- Job: bearing for a rocker that carries a drive wheel and a caster of a 450 kg floor vehicle. One is fitted from each face of the rocker plate.
- Rocker: steel plate 20 mm thick with a 36 mm hole.
- Pin: hardened and tempered steel, journal 29.86 mm across.
- Side faces: a flat chassis plate lies 5 mm from one face of the rocker, and the pin's 44 mm head 5 mm from the other.
- Total side play must stay under 1 mm.
- Load: 2.8 kN across the pin, acting 20 mm to one side of the plate's middle.
- Motion: slow swings of ±2.5° as the wheels cross floor joints.
- Quantity: 80 a year.

The motion is slow and small but the load sits off centre, so a plain bearing does. I turn it from phosphor bronze, which bears edge pressure and runs on a steel pin.

The sleeve is 36.08 mm across for a press fit in the 36 mm hole. It reaches 9.5 mm in, so two bushes leave 1 mm between them and cannot meet. The bore is made 30 mm. Pressing closes it by about 0.07 mm, which leaves 0.07 mm of play on the pin.

Over the pair's 28 mm, the mean pressure is 2,800/(30 x 28) = 3.3 MPa. The offset raises it to about 3.3 x (1 + 6 x 20/28) = 17 MPa at the edge, which bronze bears.

A 48 mm flange takes the side thrust, covering the whole 44 mm pin head. At 4.6 mm thick it leaves 0.4 mm on each side, 0.8 mm in all. Chamfers lead the sleeve into the plate and the pin into the bore.

CAD program (CadQuery, mm):

```python
"""Rocker bush."""

import cadquery as cq

WEB_Y = 220
WEB_T = 15
ROCKER_Y = 240
PIVOT_PIN = 30
BUSH_D = 36

END_PLAY = 0.4  # on each side of the rocker
BUSH_FLANGE = ROCKER_Y - WEB_Y - WEB_T - END_PLAY

flange = cq.Workplane("XY").circle(48 / 2).circle(PIVOT_PIN / 2).extrude(BUSH_FLANGE)
sleeve = cq.Workplane("XY").circle((BUSH_D + 0.08) / 2).circle(PIVOT_PIN / 2).extrude(-9.5)

result = (
    flange.union(sleeve)
    .faces("<Z").edges(cq.selectors.RadiusNthSelector(0)).chamfer(0.3)
    .faces("<Z").edges(cq.selectors.RadiusNthSelector(-1)).chamfer(0.6)
    .faces(">Z").edges(cq.selectors.RadiusNthSelector(-1)).chamfer(0.5)
    .faces(">Z").edges(cq.selectors.RadiusNthSelector(0)).chamfer(0.6)
)
```
